A pair of these, 22 mm apart, hangs each folding leg of a drone under a 3 mm plate. With the leg's pivot bolt (M3) as datum, x outboard and y up in mm, the plate's underside is at y = 14, its edge at x = 15 and its 15 x 2.2 slot at x = -6, with a stiff tube clamp above it from x = 8, whose screw heads stand 1.4 below the plate at x = 11; M2.5 screws hold a fixing block at (-33, 10) and (-19, 10), a leg clip at (3.7, -49.7) and (-2.8, -52.1) and a fold stop at (24, 14.4), and a 5 mm lock pin crosses at (20.8, -14.6), 20.8 along the leg. Landings push the skid up with 66 N at x = 70, shared by the pair, outdoors in dust and dew, and 800 pieces a year are wanted.

All the interfaces lie in one plane, so a flat plate does the job. I rout it from 2 mm phenolic laminate, which is cheap and needs no tooling.

The lock pin sees 66 x 70 / 20.8 = 222 N, or 111 N a cheek. On 5 x 2 mm that is 11 MPa, and more than 5 mm of laminate surrounds the hole.

A 10 mm tab enters the plate's slot and locates the cheek sideways; along x the block's screws do. Outboard of it the top edge bears on the plate up to x = 6.7, where its corner begins to round, just beside the tube clamp. That leaves 5.2 x 2 mm beyond the slot's end. Levered about the middle of it, x = 4.1, against the block's screws, the landing presses with 66 x 96 / 30.1 / 2 = 105 N a cheek, or 10 MPa.

Beyond the plate's edge an ear rises to y = 18.4 to hold the fold stop. A window between pivot and clip saves weight where no screw or pin bears.

The model, in FreeCAD:

```python
"""Leg cheek."""

import math
import FreeCAD as App
import Part
from FreeCAD import Vector

M25_CLEAR = 2.8
M3_CLEAR = 3.2
SHEET = 2  # the laminate's thickness
DRAFT = 1
ARM_Z = 230
GAP = 22  # between the drone's two hub plates; the cheeks hang under the lower one
LOWER_T = 3
LOWER_TOP = ARM_Z - GAP / 2
LOWER_Z = LOWER_TOP - LOWER_T
POST_D = 5
SLEEVE_MOUTH = 8
SLEEVE_W = 24
SLEEVE_SLOPE = math.tan(math.radians(DRAFT / 2))
CLIP_BACK = 24
CLIP_SCREWS = (13.5, 20.5)
LEG_CLIP = 48
LEG_Y, LEG_Z, LEG_SPLAY, LEG_FOLD = 86, 202, 20, 70
BLOCK_Y = 60
BLOCK_NECK = 49
BLOCK_SIDE = 7
BLOCK_DROP = 4
CHEEK_TAB_Y, CHEEK_TAB, CHEEK_LAND_Y = 80, 10, 93  # a landing presses the cheek up beside the tube clamp
LOCK_D, LOCK_PLAY = 5, 0.05
LOCK_OUT = (SLEEVE_W + LOCK_D) / 2 + LOCK_PLAY
LOCK_AT = LOCK_OUT / math.tan(math.radians(LEG_FOLD / 2))  # the pin lies on the flat side of the leg's sleeve, the socket round the end of its tube: outside the spread leg, and under the folded one
FOLD_STOP = 24


def polar(r, degrees, across=0):
    """The point at r along that direction, and across to its left."""
    c, s = math.cos(math.radians(degrees)), math.sin(math.radians(degrees))
    return r * c - across * s, r * s + across * c


def rounded(points, radius):
    """A polygon with all corners rounded."""
    corners = [Vector(x, y, 0) for x, y in points]
    arcs = []
    for i, p in enumerate(corners):
        a = (corners[i - 1] - p).normalize()
        b = (corners[(i + 1) % len(corners)] - p).normalize()
        half = a.getAngle(b) / 2
        reach = radius / math.tan(half)
        middle = p + (a + b).normalize() * (radius / math.sin(half) - radius)
        arcs.append((p + a * reach, middle, p + b * reach))
    edges = []
    for arc, following in zip(arcs, [*arcs[1:], arcs[0]]):
        edges.append(Part.Arc(*arc).toShape())
        edges.append(Part.LineSegment(arc[2], following[0]).toShape())
    return Part.Face(Part.Wire(edges))


def sleeve_flat(along):
    """How far the sleeve's drafted side lies from the tube's axis."""
    return SLEEVE_W / 2 - (along - SLEEVE_MOUTH) * SLEEVE_SLOPE


def on_leg(along, out, fold=0):
    """A point of the cheek, from the leg's pivot; x is outboard and y up."""
    return polar(along, LEG_SPLAY + fold - 90, out)


LOCK_HOLE = on_leg(LOCK_AT, LOCK_OUT)
STOP_HOLE = on_leg(FOLD_STOP, sleeve_flat(FOLD_STOP) + POST_D / 2, LEG_FOLD)
LEG_CLIP_HOLES = [on_leg(LEG_CLIP, -u) for u in CLIP_SCREWS]
CHEEK_HOLES = [STOP_HOLE, *[(BLOCK_Y - LEG_Y + s * BLOCK_SIDE, LOWER_Z - BLOCK_DROP - LEG_Z) for s in (-1, 1)]]

top, tab, heel, land, ear = LOWER_Z - LEG_Z, CHEEK_TAB_Y - LEG_Y, BLOCK_NECK - LEG_Y, CHEEK_LAND_Y - LEG_Y, STOP_HOLE[1] + 4
(lock_x, lock_y), tab_top = LOCK_HOLE, top + LOWER_T + 0.5
shape = [(heel, top), (heel, top - 9), (-14, -8), (-8, -26), on_leg(LEG_CLIP - 5, -CLIP_BACK - 1), on_leg(LEG_CLIP + 5, -CLIP_BACK - 1), on_leg(LEG_CLIP + 5, 4),
         (lock_x + 8, lock_y - 7), (lock_x + 8, ear), (FOLD_STOP - 4, ear), (FOLD_STOP - 8, top - 3), (land + 1.5, top - 3), (land + 0.5, top),
         (tab + CHEEK_TAB / 2, top), (tab + CHEEK_TAB / 2, tab_top), (tab - CHEEK_TAB / 2, tab_top), (tab - CHEEK_TAB / 2, top)]
cheek = rounded(shape, 1.1).extrude(Vector(0, 0, SHEET))
window = rounded([on_leg(11, -6), on_leg(39, -10), on_leg(39, 2), on_leg(11, 2)], 3)
cheek = cheek.cut(window.extrude(Vector(0, 0, SHEET)))
holes = [Part.makeCylinder(M3_CLEAR / 2, SHEET)]
for x, y in [*CHEEK_HOLES, *LEG_CLIP_HOLES]:
    holes.append(Part.makeCylinder(M25_CLEAR / 2, SHEET, Vector(x, y, 0)))
holes.append(Part.makeCylinder(LOCK_D / 2 + 0.05, SHEET, Vector(lock_x, lock_y, 0)))
for hole in holes:
    cheek = cheek.cut(hole)

result = cheek
Part.show(result)
```
